Design the floor of a drinks kiosk, 100 a year. Datum: cabinet centre, x right, y back, in mm.

It lies on 40 mm members centred at y −628.5, −508, −130, 110 and 480, and on side members at x ±828.5. Skins' inner faces: x ±848.5, y −648.5, front corner radius 118.5. Rear member's face: y 608.5.

Posts 40 square pass at (708, −628.5) and (±828.5, −508); one 40 × 20 at (−704, −638.5). Robot legs, 40 square, pass at x 90 and 330, y −130 and 110.

Legs, 40 square, stand on it at x −152 and 778, y −340 and 480; x −415, 230, 760, y −480; x −415, −217, y −170; x −470, y −588 and −160. The one at (−152, −340) brings up to 150 N.

Refrigerator, 510 × 474, 1.1 kN: (−490, 100). Water bottle, 270 across, 200 N: (−665, −330).

M20 cable gland (455, 570); M5 earth stud (560, 570); pumps with screws 72 apart in x at (−690, −560) and (−580, −560). Spills happen.

The refrigerator's weight goes through the sheet into the members at y −130 and 110, so the floor itself only bridges the gaps. One flat piece of DC01, 2 mm thick, laser cut and powder coated, does that without folds.

The bottle stands mid-gap. Taken as a line load, 200 × 338 / 4 over a 270 mm strip gives 94 MPa. The leg at (−152, −340) also stands mid-gap. With t = 2, b = 338 and r = 20 mm, 3P/2πt² × [1.3 ln(2b/πr) + 1] gives about 73 MPa, and about 2 mm of sag. Soft DC01 bears both, but the sag is a weak spot; a member under that leg would cure it.

The robot's legs get 44 mm openings, 2 mm clear all round, so they stand on the frame and not on the sheet. Posts have 0.5 mm a side. The edge stays 8 mm inside the skins. Pump pilots are 3.3 mm for tapping screws.

CAD program (build123d, mm):

```python
"""Floor."""

import math
from functools import cache
from build123d import *

TAPPING_PILOT = 3.3  # for tapping screws of 4.2 in steel sheet
HALF_W = 850
HALF_D = 650
CORNER_R = 120
SKIN = 1.5
SHEET = 2
TUBE = 40
POST_DEPTH = 20
IN_X, IN_Y = HALF_W - SKIN, HALF_D - SKIN
SIDE_X, REAR_Y = IN_X - TUBE / 2, IN_Y - TUBE / 2  # centre lines of the outer tubes
POST_X = -704
FRONT_UPRIGHT_X = 708
SIDE_UPRIGHT_Y = -508
CORNER_LEG = 24
SEAM_X = HALF_W - CORNER_R - CORNER_LEG
CROSS_Y = (SIDE_UPRIGHT_Y, -130, 110, 480)  # floor members
PEDESTAL_X = (90, 330)
INNER_REAR = 606
PUMP_PITCH = 72
WATER_PUMPS = ((-690, -560), (-580, -560))
FLOOR_PORT = (455, 570)
GLAND = 20
FLOOR_EARTH = (560, 570)


def polar(radius, degrees):
    return radius * math.cos(math.radians(degrees)), radius * math.sin(math.radians(degrees))


def around(diameter, count, start=None):
    """Points on a bolt circle, half a step off the axes unless start is given."""
    return [polar(diameter / 2, (180 / count if start is None else start) + 360 * k / count) for k in range(count)]


def outline(*corners):
    """A face in XY through corners (x, y) or (x, y, radius)."""
    points, spans = [Vector(c[0], c[1]) for c in corners], []
    for k, (p, corner) in enumerate(zip(points, corners)):
        radius = corner[2] if len(corner) > 2 else 0
        a, b = (points[k - 1] - p).normalized(), (points[(k + 1) % len(points)] - p).normalized()
        half = math.radians(a.get_angle(b)) / 2
        back = radius / math.tan(half) if radius else 0
        spans.append((p + a * back, p + (a + b).normalized() * (radius / math.sin(half) - radius) if radius else None, p + b * back))
    edges = [Edge.make_three_point_arc(*s) for s in spans if s[1]]
    edges += [Edge.make_line(s[2], t[0]) for s, t in zip(spans, spans[1:] + spans[:1]) if (s[2] - t[0]).length > 1e-6]
    face = Face(Wire(edges))
    return face if face.normal_at().Z > 0 else -face


def rect(x0, x1, y0, y1, radius=0):
    return outline((x0, y0, radius), (x1, y0, radius), (x1, y1, radius), (x0, y1, radius))


def centred(width, height, radius=0, at=(0, 0)):
    return rect(at[0] - width / 2, at[0] + width / 2, at[1] - height / 2, at[1] + height / 2, radius)


def disc(diameter, at=(0, 0)):
    return Face(Wire.make_circle(diameter / 2, Plane((*at, 0))))


HERE = Location()


def raise_(sketches, z0, z1, at=HERE, mode=Mode.ADD):
    """Extrudes sketches from z0 to z1 of a frame."""
    sketches = sketches if isinstance(sketches, list) else [sketches]
    extrude([at * Pos(0, 0, z0) * s for s in sketches], z1 - z0, dir=Plane(at).z_dir, mode=mode)


def sink(sketches, z0, z1, at=HERE):
    raise_(sketches, z0, z1, at, Mode.SUBTRACT)


def plate(shape, t, *cuts):
    """A flat piece on XY, less its holes and windows."""
    with BuildPart() as part:
        raise_(shape, 0, t)
        if cuts:
            sink(list(cuts), 0, t)
    return part.part


def discs(diameter, points, at=(0, 0)):
    return [disc(diameter, (at[0] + x, at[1] + y)) for x, y in points]


UPRIGHTS = [(FRONT_UPRIGHT_X, -REAR_Y), *((s * SIDE_X, y) for y in (SIDE_UPRIGHT_Y, REAR_Y) for s in (-1, 1))]
WINDOW_POST = (POST_X, POST_DEPTH / 2 - IN_Y)
PEDESTAL_LEGS = [(x, y) for x in PEDESTAL_X for y in CROSS_Y[1:3]]


def plan(inset):
    x, y, r = HALF_W - inset, HALF_D - inset, CORNER_R - inset
    return outline((-x, -y, r), (x, -y, r), (x, y), (-x, y))


def upright_notches():
    notches = [centred(TUBE + 1, TUBE + 1, 0, p) for p in UPRIGHTS] + [centred(TUBE + 1, POST_DEPTH + 1, 0, WINDOW_POST)]
    return notches + [rect(s * (SEAM_X - 50), s * HALF_W, -HALF_D, -IN_Y + 3) for s in (-1, 1)] + [rect(s * (IN_X - 3), s * HALF_W, -HALF_D, SIDE_UPRIGHT_Y) for s in (-1, 1)]


@cache
def make_floor():
    pumps = [hole for spot in WATER_PUMPS for hole in discs(TAPPING_PILOT, around(PUMP_PITCH, 2, 0), spot)]
    return plate(plan(SKIN + 8) & rect(-HALF_W, HALF_W, -HALF_D, INNER_REAR), SHEET, *upright_notches(), *(centred(TUBE + 4, TUBE + 4, 4, p) for p in PEDESTAL_LEGS), disc(GLAND + 0.3, FLOOR_PORT), disc(5, FLOOR_EARTH), *pumps)


result = make_floor()
```
